A hand-turned catch that keeps a roller's cap on a steel end plate of a floor scrubber.

- It turns on a 4 mm pin standing in the plate. The pin's head is 10 mm above the plate, and a rubber ring of 1.5 mm cord lies under the head.
- The cap's edge runs upright, 8 mm to one side of the pin. Its face is 5 mm above the plate.
- Shut, the catch must lap over the cap by about 5 mm and hold 30 N outward. Open, it must clear the cap entirely.
- A fixed cover on the other side stops its swing: a wall of 20 mm radius about a point 37 mm sideways from the pin and 10 mm higher. From this round a straight flank runs up, leaning 38° toward the cap, and passes the pin at 15.4 mm.
- It must stay where it is set in spite of vibration, and work with wet fingers.
- 4,000 a year.

The hub's radius is 7.5, so with the arm turned away it passes the cap's edge by 0.5. The arm ends 21 from the pin and is 16.5 wide there: 6.5 on the cover's side and 10 on the cap's. It is long enough to meet the fixed cover, which stops it. Turned up until it stops, the arm stands 10° nearer the cover than in the model below, and an end of 6.5 to each side would lap the cap by only 1.6 there. The 3.5 more on the cap's side give a lap of 5 at the stop.

A 9 mm boss under the hub stands on the plate and holds the arm 5.2 above it, just over the cap's face. The top is at 8.8, which leaves 1.2 under the pin's head for the 1.5 mm ring. That squeeze of a fifth gives the friction that holds the setting.

Glass-filled nylon is stiff enough at 3.6 thick: 30 N × 23 mm on a 16 × 3.6 section is 20 MPa. The hole is 4.2, with slight draft. The mould parts under the arm, so it needs no slide.

CAD program (OpenSCAD, mm):

```openscad
// Latch. Turned down, it lets the roller's cap off; an O-ring under its screw's head keeps it where it is set.
//
// Drawn in its place on the machine: x runs out from the plate, whose face is at x = 264; the pin is at y = -180, z = 42; z is up, and the cap lies toward -y.

$fn = 96;
eps = 0.01;

DRAFT = 1;  // degrees, on moulded faces

SHEET = 3;
END_X = 261;
END_FACE = END_X + SHEET;
CAP_X = 269;
LATCH = [-180, 42];
LATCH_TIP = [-187, 62];
LATCH_R = [7.5, 6.5];
LATCH_WIDER = 3.5;  // the arm's end on the cap's side, so that it laps the cap by 5 where the cover stops it, 10 degrees on from here
LATCH_X = [CAP_X + 0.2, 272.8];
LATCH_SCREW = 4;
PIN_D = 9;
HOLE_DRAFT = 0.6;

under = LATCH_X[0];
face = LATCH_X[1];
hub = LATCH_R[0];
tip = LATCH_R[1];

function polar(radius, angle, centre = [0, 0]) = centre + radius * [cos(angle), sin(angle)];

function unit(v) = v / norm(v);

// The points of a counterclockwise outline through corners [u, v, radius], each rounded by its radius.
function outline(corners) = [
    for (k = [0 : len(corners) - 1])
        let (
            n = len(corners),
            p = [corners[k][0], corners[k][1]],
            before = corners[(k + n - 1) % n],
            after = corners[(k + 1) % n],
            r = corners[k][2],
            a = unit([before[0], before[1]] - p),
            b = unit([after[0], after[1]] - p),
            half = acos(a * b) / 2,
            centre = p + unit(a + b) * r / sin(half),
            start = atan2(a[0], -a[1]),
            sweep = 180 - 2 * half,
            steps = ceil($fn * sweep / 360)
        )
        for (i = [0 : steps]) polar(r, start + sweep * i / steps, centre)
];

function corner(p, r) = [p[0], p[1], r];

along = atan2(LATCH_TIP[1] - LATCH[1], LATCH_TIP[0] - LATCH[0]);
// The hub's two corners lie where the tangents round its back meet.
span = 90 - asin((tip - hub) / norm(LATCH_TIP - LATCH));
arm = [
    corner(polar(tip, along - 90, LATCH_TIP), 1),
    corner(polar(tip + LATCH_WIDER, along + 90, LATCH_TIP), 1),
    for (side = [-1, 1])
        corner(polar(hub / cos(span / 2), along + 180 + side * span / 2, LATCH), hub - 0.01)
];

module latch_pin() {
    long = under - END_FACE;
    translate([LATCH[0], LATCH[1], END_FACE])
        cylinder(h = long + eps, r1 = PIN_D / 2 - long * tan(DRAFT), r2 = PIN_D / 2);
}

module latch_hole() {
    long = face - END_FACE;
    r = (LATCH_SCREW + 0.2) / 2;
    translate([LATCH[0], LATCH[1], END_FACE - eps])
        cylinder(h = long + 2 * eps, r1 = r, r2 = r + long * tan(HOLE_DRAFT));
}

// Drawn in (y, z) and raised along x.
rotate([90, 0, 90])
    difference() {
        union() {
            translate([0, 0, under])
                linear_extrude(height = face - under)
                    polygon(outline(arm));
            latch_pin();
        }
        latch_hole();
    }
```
